- Lift-out spray tank for a drone: 10 litres, flown with 8 kg, filled by hand.
- Datum: centreline; y rearward from the drone's middle; z up from the tops of two side beams.
- It hangs between the beams, whose inner faces are 272 mm apart, and rests on rubber pads on their top inner edges.
- Guides under the beams, from z = −67 to −55, take the slosh. They stand 242 mm apart and close round the tank's corners, to x = ±90 at y = −132 and x = ±100 at y = 10.5.
- Room: y from −145 to 48, but only to 30 at the floor's height, where a strap rises behind the tank; nothing above.
- Outlet: an M32 fitting in the floor at x = 0, y = −48, z = −177, which drops into a coupling. An ultrasonic gauge presses a pad, 22 mm across, on the floor at x = −34, y = −100.
- A sprung hook on the left beam, at y = −6, must hold it down at about z = 68 against 100 N.
- Filler opening at least 65 mm, for a screw cap.
- Pesticides, sun, slosh. 5,000 a year.

A closed 10-litre vessel that resists pesticides points to blow-moulded HDPE. The wall is 2 mm.

The body has to pass between the beams and yet hang on them. Below, it is 224 to 248 mm wide, 238 mm at the guides, and widens upward, so it lifts out freely. Above the beams it swells to 308 mm, and those shoulders rest on the pads. The extra width also puts volume where there is room for it.

Each side has a groove for the fingers, 40 mm high at its back and 29 mm at its mouth. Its lower ledge leans in by 25°, so the hook on the left beam is drawn in when the tank lifts. One shape thus serves both hand and latch.

The floor is level for the outlet and under the whole gauge, whose pad reaches y = −111. The radius round the floor is therefore 18 mm, which keeps it flat to y = −112; with the top's 26 mm it would be flat only to y = −105, and would have risen by 1.4 mm at the pad's front edge. The outlet hole, 32.5 mm, is drilled afterwards. The 74 mm neck has a 69 mm bore and a coarse thread of 5 mm pitch that blowing can form. The mould parts at y = −30, through the neck's axis, and the walls slope 1.5° away from it.

CAD program (FreeCAD, mm):

```python
"""Tank. Here z = 371 is the tops of the side beams; x points to the drone's left."""

import math
import FreeCAD as App
import Part
from FreeCAD import Vector

UP = (0, 0, 1)
DOWN = (0, 0, -1)
BOTH = (-1, 1)


def tan(degrees):
    return math.tan(math.radians(degrees))


TANK_PARTING, TANK_WALL, TANK_BOTTOM, TANK_TOP = -30, 2, 194, 514
TANK_ROWS = [(TANK_BOTTOM, -112, 112, -128, 6, 4.5), (260, -117, 117, -136, 12, 4.5), (345, -121, 121, -141, 18, 4.5), (362, -124, 124, -142, 20, 4.5), (390, -149, 149, -142, 28, 4.5),
             (410, -154, 154, -140, 32, 4.5), (445, -152, 152, -126, 34, 4.5), (TANK_TOP, -146, 146, -98, 36, 4.5)]
TANK_EDGE, FLOOR_EDGE = 26, 18  # round the top and the floor, which stays flat under the gauge's whole pad
NECK = (-80, TANK_PARTING)
NECK_D = 74
NECK_TOP = 548
NECK_PITCH = 5
THREAD_DEPTH, THREAD_Z, THREAD_TURNS, THREAD_FLANK = 1.9, NECK_TOP - 13, 1.75, 20  # the cap's thread overlaps the neck's by 1.6
OUTLET = (0, -48)
OUTLET_D = 32
NECK_WALL = 2.3
GRIP_X, GRIP_Z, GRIP_LEDGE = 132, (431, 471), 25  # a groove for the fingers in each side; the latch hooks on its ledge, which leans in


def tank_section(z, left, right, front, back, fullness, slope):
    """Points and end tangents of a level outline: two superelliptic halves that lean in from the mould's parting by the slope."""
    halves = []
    for deep in (back - TANK_PARTING, front - TANK_PARTING):
        lean, turns = slope * abs(deep), [k * math.pi / 400 for k in range(401)]
        rise = [abs(math.sin(t)) ** (2 / fullness) if 0 < k < 400 else 0 for k, t in enumerate(turns)]
        fine = [Vector((left + right) / 2 + ((right - left) / 2 - lean * r) * math.copysign(abs(math.cos(t)) ** (2 / fullness), math.cos(t)), TANK_PARTING + deep * r, z) for t, r in zip(turns, rise)]
        run = [0]
        for a, b in zip(fine, fine[1:]):
            run.append(run[-1] + (b - a).Length)
        points, i = [fine[0]], 0
        for k in range(1, 12):
            s = run[-1] * k / 12
            while run[i + 1] <= s:
                i += 1
            points.append(fine[i] + (fine[i + 1] - fine[i]) * ((s - run[i]) / (run[i + 1] - run[i])))
        points.append(fine[-1])
        ways = [Vector(-lean, k * deep, 0).normalize() * (run[-1] / 12) for k in (1, -1)]
        halves.append((points, ways))
    return halves


def evenly(rows, count):
    """Rows at even steps, on curves that pass through the given ones and never overshoot them."""
    steps = [math.hypot(b[0] - a[0], max(abs(v - u) for u, v in zip(a[1:5], b[1:5]))) for a, b in zip(rows, rows[1:])]
    rates = [[(v - u) / h for u, v in zip(a, b)] for a, b, h in zip(rows, rows[1:], steps)]
    slopes = [rates[0], *([2 * p * q / (p + q) if p * q > 0 else 0 for p, q in zip(a, b)] for a, b in zip(rates, rates[1:])), rates[-1]]
    out = []
    for i in range(count):
        s, k = i * sum(steps) / (count - 1), 0
        while k < len(steps) - 1 and s > steps[k]:
            s, k = s - steps[k], k + 1
        t, h = s / steps[k], steps[k]
        out.append([(1 + 2 * t) * (1 - t) ** 2 * a + t * (1 - t) ** 2 * h * p + t * t * (3 - 2 * t) * b + t * t * (t - 1) * h * q for a, b, p, q in zip(rows[k], rows[k + 1], slopes[k], slopes[k + 1])])
    return out


def spline(points, ways):
    """The cubic spline that meets the points at the parameters 0, 1, 2... and has exactly these end tangents."""
    last = len(points) - 1
    slopes, carry = [ways[0]], [0]
    for k in range(1, last):
        carry.append(1 / (4 - carry[-1]))
        slopes.append(((points[k + 1] - points[k - 1]) * 3 - slopes[-1]) * carry[-1])
    slopes.append(ways[1])
    for k in range(last - 1, 0, -1):
        slopes[k] = slopes[k] - slopes[k + 1] * carry[k]
    inner = [(points[k] + slopes[k] * (1 / 3)) * 2 - (points[k + 1] - slopes[k + 1] * (1 / 3)) for k in range(1, last)]
    poles = [points[0], points[0] + slopes[0] * (1 / 3), *inner, points[-1] - slopes[-1] * (1 / 3), points[-1]]
    curve = Part.BSplineCurve()
    curve.buildFromPolesMultsKnots(poles, [4] + [1] * (last - 1) + [4], [float(k) for k in range(last + 1)], False, 3)
    return curve.toShape()


def tank_body(wall):
    """The tank's skin, or with a wall the room inside it. Its shoulders rest on the side beams."""
    def edge(row, radius):
        return [(row[0] + radius * (1 - math.sqrt(1 - f * f)), *(row[i] + abs(radius) * (1 - f) * (1 if i % 2 else -1) for i in range(1, 5)), row[5]) for f in (0.12, 0.3, 0.5, 0.7, 0.87, 0.97, 1)]

    rows = edge(TANK_ROWS[0], FLOOR_EDGE) + TANK_ROWS[1:-1] + edge(TANK_ROWS[-1], -TANK_EDGE)[::-1]
    sections = [tank_section(*row, tan(1.5)) for row in evenly(rows, 36)]

    def inward(level, half, k):
        if level in (0, len(sections) - 1):
            return Vector(*(DOWN if level else UP))
        below, here, above = (sections[level + step][half][0] for step in (-1, 0, 1))
        along = (here[k + 1] - here[k - 1]) * (1 - 2 * half) if 0 < k < 12 else Vector(0, -1 if k else 1, 0)
        return (above[k] - below[k]).cross(along).normalize()

    wires = [Part.Wire([spline([p + inward(level, half, k) * wall for k, p in enumerate(points)], ways)
                        for half, (points, ways) in enumerate(section)]) for level, section in enumerate(sections)]
    return Part.makeLoft(wires, True, False, False, 8)


def grip_outline(points, y, grow=0):
    """The wire at this y of a convex polygon of (x, z, corner radius) points, grown on every side."""
    corners = [Vector(x, y, z) for x, z, r in points]
    bends = []
    for i, corner in enumerate(corners):
        come = (corner - corners[i - 1]).normalize()
        go = (corners[(i + 1) % len(corners)] - corner).normalize()
        turn = come.getAngle(go)
        radius = points[i][2] + grow if points[i][2] else 0
        tip = corner + (come - go) * (grow / math.sin(turn))
        centre = tip + (go - come) * (radius / math.sin(turn))
        reach = radius * math.tan(turn / 2)
        bends.append((radius, tip - come * reach, centre + (come - go).normalize() * radius, tip + go * reach))
    edges = []
    for (radius, start, middle, end), after in zip(bends, bends[1:] + bends[:1]):
        if radius:
            edges.append(Part.Arc(start, middle, end).toShape())
        edges.append(Part.LineSegment(end, after[1]).toShape())
    return Part.Wire(edges)


TANK_SPLIT = TANK_PARTING + 0.5


def tank_with_grips(wall):
    low, high = GRIP_Z[0] - wall, GRIP_Z[1] + wall
    groove = [(GRIP_X - wall, low - wall * tan(GRIP_LEDGE), 5 + wall), (GRIP_X + 40, low + 40 * tan(GRIP_LEDGE), 0), (GRIP_X + 40, high - 3, 0), (GRIP_X - wall, high, 5 + wall)]
    body = tank_body(wall)
    for side in BOTH:
        points = [(side * x, z, r) for x, z, r in groove]
        # the groove widens by a degree both ways from the split
        outlines = [grip_outline(points, TANK_SPLIT + k * 130, abs(k) * 130 * tan(1)) for k in (-1, 0, 1)]
        body = body.cut(Part.makeLoft(outlines, True, True))
    skin = [face for face in body.Faces if isinstance(face.Surface, Part.BSplineSurface)]
    mouth = [edge for face in skin for edge in face.Edges
             if isinstance(edge.Curve, Part.BSplineCurve) and all(low - 5 < v.Z < high + 5 for v in edge.Vertexes)]
    return body.makeFillet(4.5 - wall, mouth)


def thread_bead(root, crest, z):
    """A coarse right-hand thread, from this height up."""
    half = 0.45 + abs(crest - root) * tan(THREAD_FLANK)
    corners = [(root, z - half), (crest + 0.02, z - 0.45), (crest - 0.02, z + 0.45), (root, z + half), (root, z - half)]
    section = Part.makePolygon([Vector(x, 0, h) for x, h in corners])
    helix = Part.makeHelix(NECK_PITCH, THREAD_TURNS * NECK_PITCH, root)
    path = Part.Wire(helix.translated(Vector(0, 0, z)).Edges)
    return path.makePipeShell([section], True, True).rotated(Vector(0, 0, 0), Vector(*UP), 90)


r = NECK_D / 2
neck = Part.makeCylinder(r, NECK_TOP - TANK_TOP + 12, Vector(*NECK, TANK_TOP - 12))
thread = thread_bead(r - 0.3, r + THREAD_DEPTH, THREAD_Z).translated(Vector(*NECK, 0))

# the neck's bore flares into the room below it
flare_z, bore_z = TANK_TOP - 1.4 * NECK_WALL, TANK_TOP - 0.4 * NECK_WALL
flare = Part.makeCone(r, r - NECK_WALL, bore_z - flare_z, Vector(*NECK, flare_z))
neck_bore = Part.makeCylinder(r - NECK_WALL, NECK_TOP - bore_z, Vector(*NECK, bore_z))

outlet = Part.makeCylinder((OUTLET_D + 0.5) / 2, TANK_WALL + 1.5, Vector(*OUTLET, TANK_BOTTOM - 0.5))

tank = tank_with_grips(0).fuse(neck).fuse(thread)
tank = tank.cut(tank_with_grips(TANK_WALL))
tank = tank.cut(flare.fuse(neck_bore)).cut(outlet)

result = tank
Part.show(result)
```
